This is the fixed outer ring of a robot joint reducer. Heights are from the reducer's rear face, on its axis.

- It holds 40 loose steel pins, 6 mm thick, evenly spaced on a radius of 76.5 mm between heights 24 and 46. Two discs inside, each 10.9 mm wide, sweep a circle of 153 mm and press a pin outward with up to 4.6 kN, as much as 52 degrees off the radius.
- Two bearings of 175 mm outside diameter, with outer rings 14 mm wide, butt on the two ends of the pin zone. Each carries up to 22 kN.
- A lip seal, 180 mm outside and 10 mm wide, sits at heights 62 to 72.
- A motor flange from behind and a robot casting from the front each locate by a 190 H7 bore. 16 M8 screws on 206 mm hold the joint against 3,920 N m.
- Grease must not pass the motor flange's bore.
- Service staff must be able to press it out of a tight bore.
- Largest diameter 250 mm. 8,000 a year.

A ring with a flange, at this volume, is a sand casting. Ductile iron bears the pins: the slanting push of 4.6 kN on 4.5 × 10.9 mm of groove is 94 MPa.

The pin zone is bored to 154 mm, so each groove wraps a little less than half of its pin. The grooves are drilled, trued and reamed in the solid, located from the ground bearing seat, and opened afterwards. A reamer would wander in a half-open hole. The ends of the zone are the bearings' shoulders, and the rings that butt there shut the pins in.

The flange is 222 mm across and 15 mm thick, with 190 mm pilots on both sides. Toward the rim the body drops to 189.5 mm, so that only a short length fits tightly. An O-ring groove, 4 mm wide and 185 mm at its floor, lies in the rear pilot and leaves 5 mm of wall over the bearing seat. Four M8 jacking threads stand midway between screw holes.

The model, in CadQuery:

```python
"""Pin housing."""

import math
import cadquery as cq

PINS = 40
LOBES = PINS - 1
EDGE = 0.5  # chamfer on machined edges
LEAD_IN = 1  # chamfer on the end of the rear pilot
SEAT_PRESS = 0.03  # N7 in the housing, round the outer rings
PIN_R = 76.5  # radius of the pin circle
PIN_D = 6
PIN_ZONE_Z = (24, 46)
LOBE_PHASE = 90 / LOBES  # degrees: a quarter of the pitch of the 39 lobes on each disc
PIN_PHASE = LOBE_PHASE * LOBES / PINS
MAIN_OD = 175
HOUSING_SEAT_D = MAIN_OD - SEAT_PRESS
SEAL_OD, SEAL_W = 180, 10
FLANGE_D, FLANGE_Z = 222, (21, 36)
FLANGE_LINE_Z, FLANGE_LINE_W, FLANGE_LINE_DEPTH = 31, 0.8, 0.4
PILOT_D, PILOT_TOP_Z = 190, 47  # h7, both sides of the flange
FLANGE_BLEND_R = 0.5  # where the flange meets the front pilot
BODY_D, RIM_Z = 189.5, 72
HOUSING_END_Z = 8
HOUSING_TURN = -0.6
SEAL_Z = RIM_Z - SEAL_W
PIN_ZONE_D = 154
BOLT_PCD, BOLTS, BOLT_HOLE_D = 206, 16, 9  # M8 clearance holes, ISO 273 medium
JACKS, JACK_D, JACK_PHASE = 4, 8, -180 / BOLTS  # M8 jacking threads
ORING_ID = 185
ORING_Z, ORING_GROOVE_W = 15, 4


def polar(radius, angle):
    return radius * math.cos(math.radians(angle)), radius * math.sin(math.radians(angle))


def around(radius, count, phase=0):
    return [polar(radius, phase + 360 * k / count) for k in range(count)]


GROOVE_XY = around(PIN_R, PINS, PIN_PHASE - HOUSING_TURN)
BOLT_XY = around(BOLT_PCD / 2, BOLTS)
JACK_XY = around(BOLT_PCD / 2, JACKS, JACK_PHASE)


def section(*corners):
    """Half section for a revolve, from corners (diameter, z) or (diameter, z, chamfer)."""
    points = [cq.Vector(corner[0] / 2, corner[1]) for corner in corners]
    outline = []
    for k, (corner, point) in enumerate(zip(corners, points)):
        beside = (points[k - 1], points[(k + 1) % len(points)])
        outline += [point + (other - point).normalized() * corner[2] for other in beside] if len(corner) > 2 else [point]
    return cq.Workplane("XZ").polyline(outline).close()


def through_hole(d, length):
    """A hole from z = 0 down through length, with chamfered mouths."""
    profile = section(
        (0, 0), (d + 2 * EDGE, 0), (d, -EDGE),
        (d, EDGE - length), (d + 2 * EDGE, -length), (0, -length))
    return profile.revolve(360, (0, 0, 0), (0, 1, 0))


def at_height(tool, places, z):
    """Copies of a tool at these places, all at one height."""
    return (
        cq.Workplane("XY", origin=(0, 0, z))
        .pushPoints(places)
        .eachpoint(lambda loc: tool.val().moved(loc), useLocalCoordinates=True)
    )


line, groove = FLANGE_LINE_W / 2, ORING_GROOVE_W / 2
step = (PILOT_D - BODY_D) / 2
body = section(
    (HOUSING_SEAT_D, HOUSING_END_Z, EDGE), (PILOT_D, HOUSING_END_Z, LEAD_IN),
    (PILOT_D, ORING_Z - groove), (ORING_ID, ORING_Z - groove), (ORING_ID, ORING_Z + groove), (PILOT_D, ORING_Z + groove),
    (PILOT_D, FLANGE_Z[0]), (FLANGE_D, FLANGE_Z[0], EDGE),
    (FLANGE_D, FLANGE_LINE_Z - line), (FLANGE_D - 2 * FLANGE_LINE_DEPTH, FLANGE_LINE_Z - line),
    (FLANGE_D - 2 * FLANGE_LINE_DEPTH, FLANGE_LINE_Z + line), (FLANGE_D, FLANGE_LINE_Z + line),
    (FLANGE_D, FLANGE_Z[1], EDGE), (PILOT_D, FLANGE_Z[1]), (PILOT_D, PILOT_TOP_Z), (BODY_D, PILOT_TOP_Z + step),
    (BODY_D, RIM_Z, EDGE), (SEAL_OD, RIM_Z, EDGE), (SEAL_OD, SEAL_Z), (HOUSING_SEAT_D, SEAL_Z, EDGE),
    (HOUSING_SEAT_D, PIN_ZONE_Z[1]), (PIN_ZONE_D, PIN_ZONE_Z[1]), (PIN_ZONE_D, PIN_ZONE_Z[0]), (HOUSING_SEAT_D, PIN_ZONE_Z[0]))
bolt_hole = through_hole(BOLT_HOLE_D, FLANGE_Z[1] - FLANGE_Z[0])
jack_hole = through_hole(JACK_D, FLANGE_Z[1] - FLANGE_Z[0])
pin_grooves = (
    cq.Workplane("XY", origin=(0, 0, PIN_ZONE_Z[0]))
    .pushPoints(GROOVE_XY)
    .circle(PIN_D / 2)
    .extrude(PIN_ZONE_Z[1] - PIN_ZONE_Z[0])
)
housing = (
    body.revolve(360, (0, 0, 0), (0, 1, 0))
    .edges("%CIRCLE")
    .filter(lambda e: abs(2 * e.radius() - PILOT_D) < 0.001 and abs(e.Center().z - FLANGE_Z[1]) < 0.001)
    .fillet(FLANGE_BLEND_R)
    .cut(pin_grooves)
    .cut(at_height(bolt_hole, BOLT_XY, FLANGE_Z[1]))
    .cut(at_height(jack_hole, JACK_XY, FLANGE_Z[1]))
)

result = housing
```
